On each side of a low shelf carrier, one arm joins a drive wheel to a trailing castor and swings on a pin between them. Take the wheel's axis as datum, 90 mm above the floor. The wheel's gearbox has a 114 mm pilot, a 144 mm flange and six M6 screws on a 128 mm circle. A pivot boss of 40 mm diameter is welded in 175 mm behind the axis at the same height. The castor swivels 366 mm behind, 55 mm inboard of the arm's middle. Its 88 mm wide welded pad has its top 27 mm above the axis. The wheel carries up to 3.5 kN and the castor 3 kN, at a contact point 24 mm from its swivel. Rubber buffers of 30 mm diameter, with tops 37 mm below the axis, stand 110 mm ahead and 272 mm behind; they must end the swing at 2 degrees each way. They stand on the chassis's floor plate, whose top lies 52 mm below the axis; round the arm this plate is open from 88 mm ahead of the axis to 88 mm behind it. We need 4,000 a year for indoor floors with 5 mm steps.

The castor stands inboard of the arm, so the tail is twisted as well as bent, and that sets its section. I use 15 mm S355 plate, laser-cut, with the gearbox seat milled and its holes tapped after the boss and pad are welded.

Over the castor's pad the tail is 49 mm high. With the castor swung inboard, the twist is 3 kN x 79 mm = 237 N m, or about 79 MPa of shear. Bending adds at most 3,000 x 86 / 6,000 = 43 MPa. An inside radius of 15 mm eases the corner ahead of the pad; its peak stress is to be tested.

The lower edge is stepped to meet both buffers after 2 degrees: 26.5 mm below the axis at the front and 33.1 mm at the back. Under the gearbox the plate drops to 19 mm above the floor, which leaves 14 mm of steel below the bore. The flat outline can be turned over for the other side.

CAD program (OpenSCAD, mm):

```openscad
// Rocker arm, drawn flat: x runs back from the wheel's axis, y is the height above the ground, and the thickness lies along z.
//
// The wheel's axis stands at (0, 90). FLOOR_Z and FLOOR_TOP are the lower and upper face of the chassis's floor plate, which carries the buffers.

$fn = 192;

FLOOR_Z = 30;
FLOOR_T = 8;
FLOOR_TOP = FLOOR_Z + FLOOR_T;
TAB_PLAY = 0.2;
AXLE_Z = 90;
ARM_T = 15;
PIVOT_Y = 175;
ROCKER_SWING = 2;
BOSS_D = 40;
CASTOR_Y = 366;
CASTOR_H = 105;
CASTOR_PLATE = 84;
PAD_T = 12;
PAD_W = CASTOR_PLATE + 4;
ARM_END_Y = 372;
ARM_TOP = 166;
ARM_R = 8;
ARM_NECK_R = 15;
BUFFER_D = 30;
BUFFER_H = 15;
ROCKER_BUFFERS_Y = [-110, 272];
HUB_CIRCLE = 128;
HUB_PILOT = 114;
HUB_BOLT_D = 6;

function polar(r, angle) = r * [cos(angle), sin(angle)];

function circle_of(d, count, start = 0) =
    [for (k = [0 : count - 1]) polar(d / 2, start + k * 360 / count)];

// Height of an edge that meets its buffer after the full swing.
function stop_z(lever, swing) =
    round(10 * (FLOOR_TOP + BUFFER_H + (lever + BUFFER_D / 2) * tan(swing))) / 10;

function unit(v) = v / norm(v);

// Points of the arc of radius r that rounds corner p between its neighbours a and b.
function corner(a, p, b, r) =
    let (
        u = unit(a - p),
        v = unit(b - p),
        half = acos(u * v) / 2,
        centre = p + unit(u + v) * r / sin(half),
        from = p + u * r / tan(half) - centre,
        start = atan2(from.y, from.x),
        sweep = sign(cross(p - a, b - p)) * (180 - 2 * half),
        steps = ceil($fn * abs(sweep) / 360)
    )
    [for (i = [0 : steps]) centre + polar(r, start + sweep * i / steps)];

// Polygon from [x, y, corner radius]; radius 0 leaves the corner sharp.
module rounded_polygon(points) {
    n = len(points);
    xy = [for (p = points) [p.x, p.y]];
    polygon([
        for (i = [0 : n - 1])
            let (r = points[i][2])
            each r > 0 ? corner(xy[(i + n - 1) % n], xy[i], xy[(i + 1) % n], r) : [xy[i]]
    ]);
}

pad_z = CASTOR_H + PAD_T;
pad_y = CASTOR_Y - PAD_W / 2;
heel_y = ROCKER_BUFFERS_Y[1];
nose_z = stop_z(abs(ROCKER_BUFFERS_Y[0] - PIVOT_Y), ROCKER_SWING);
heel_z = stop_z(abs(ROCKER_BUFFERS_Y[1] - PIVOT_Y), ROCKER_SWING);

module face() {
    rounded_polygon([
        [-128, nose_z, ARM_R],
        [-80, nose_z, ARM_R],
        [-62, 38, ARM_R],
        [-38, 19, ARM_R],
        [38, 19, ARM_R],
        [62, 38, ARM_R],
        [76, heel_z, ARM_R],
        [heel_y + 20, heel_z, ARM_R],
        [pad_y - 18, pad_z, ARM_NECK_R],
        [ARM_END_Y, pad_z, 0],
        [ARM_END_Y, ARM_TOP, ARM_R],
        [30, ARM_TOP, ARM_R],
        [-40, 162, ARM_R],
        [-82, 112, ARM_R],
        [-128, 96, ARM_R]
    ]);
}

module arm() {
    linear_extrude(ARM_T)
        difference() {
            face();
            translate([0, AXLE_Z]) {
                circle(d = HUB_PILOT);
                for (p = circle_of(HUB_CIRCLE, 6))
                    translate(p) circle(d = HUB_BOLT_D);
            }
            translate([PIVOT_Y, AXLE_Z]) circle(d = BOSS_D + TAB_PLAY);
        }
}

arm();
```
